- A mobile robot's wheels hang on rockers, each cut from 12 mm steel plate. This part is the rocker's hub on its pivot pin.
- Pin: 16 mm. It turns in two flanged bushes, 18 mm outside, with 11 mm of shank and a 1 mm flange, one pressed into each end of the hub.
- Two lugs hold the pin. They are set to suit the hub, up to 60 mm apart.
- The hole in the rocker is cut to suit; the plate is 54 mm high there.
- Worst load: 1,000 N upwards from castors whose wheels touch the floor up to 86 mm beside the plate.
- The swing is a few degrees, dry, for the robot's life.
- 360 a year.

The load stands beside the plate, so it twists the rocker by 1,000 N × 86 mm = 86 N m. The two bushes must take that as a couple, and their distance matters more than anything else.

At 40 mm long, the hub puts the bushes' middles 29 mm apart. Each then carries 86 / 0.029 = 3.0 kN, plus half the direct load, so 3.5 kN. On 16 × 11 mm that is 20 MPa. A hub only as long as the two shanks, 22 mm, would more than double it.

It is sawn from 30 mm round bar in S235, which welds to the rocker and leaves a 6 mm wall round the bushes. It stands 14 mm out of the plate on each side, with room for a fillet weld all round. The 18 mm bore is drilled and reamed only after welding, since the heat would pull a finished bore out of round.

CAD program (build123d, mm):

```python
"""Pivot boss. Sets the bushes apart: wheel and castors stand beside the rocker, and twist it."""

from types import SimpleNamespace as Sizes
from build123d import *

BOSS = Sizes(d=30, long=40, hole=30.3)
PIVOT = Sizes(d=16, head=20, bush=18, bush_l=12, bush_press=0.06, flange=24, groove=15.2, clip=1.1)  # groove to DIN 471


def outline(*points):
    """A polygon; a third number rounds that corner."""
    flat = [p[:2] for p in points]
    if sum(a[0] * b[1] - a[1] * b[0] for a, b in zip(flat, flat[1:] + flat[:1])) < 0:
        flat.reverse()
    with BuildSketch() as sketch:
        Polygon(*flat, align=None)
        for x, y, r in (p for p in points if len(p) == 3):
            fillet(sketch.vertices().sort_by_distance((x, y, 0))[0], r)
    return sketch.sketch


def section(*points):
    """The half section (radius, z) of a turned piece; a third number chamfers that corner."""
    corners = []
    for before, p, after in zip(points[-1:] + points[:-1], points, points[1:] + points[:1]):
        here = Vector(p[:2])
        cut = [here + (Vector(q[:2]) - here).normalized() * p[2] for q in (before, after)] if len(p) == 3 else [here]
        corners += [(c.X, c.Y) for c in cut]
    return Plane.XZ * outline(*corners)


def sleeve(inside, outside, z0, z1):
    return section((inside / 2, z0), (outside / 2, z0), (outside / 2, z1), (inside / 2, z1))


with BuildPart() as boss:
    revolve(sleeve(PIVOT.bush, BOSS.d, -BOSS.long / 2, BOSS.long / 2), Axis.Z)

result = boss.part
```
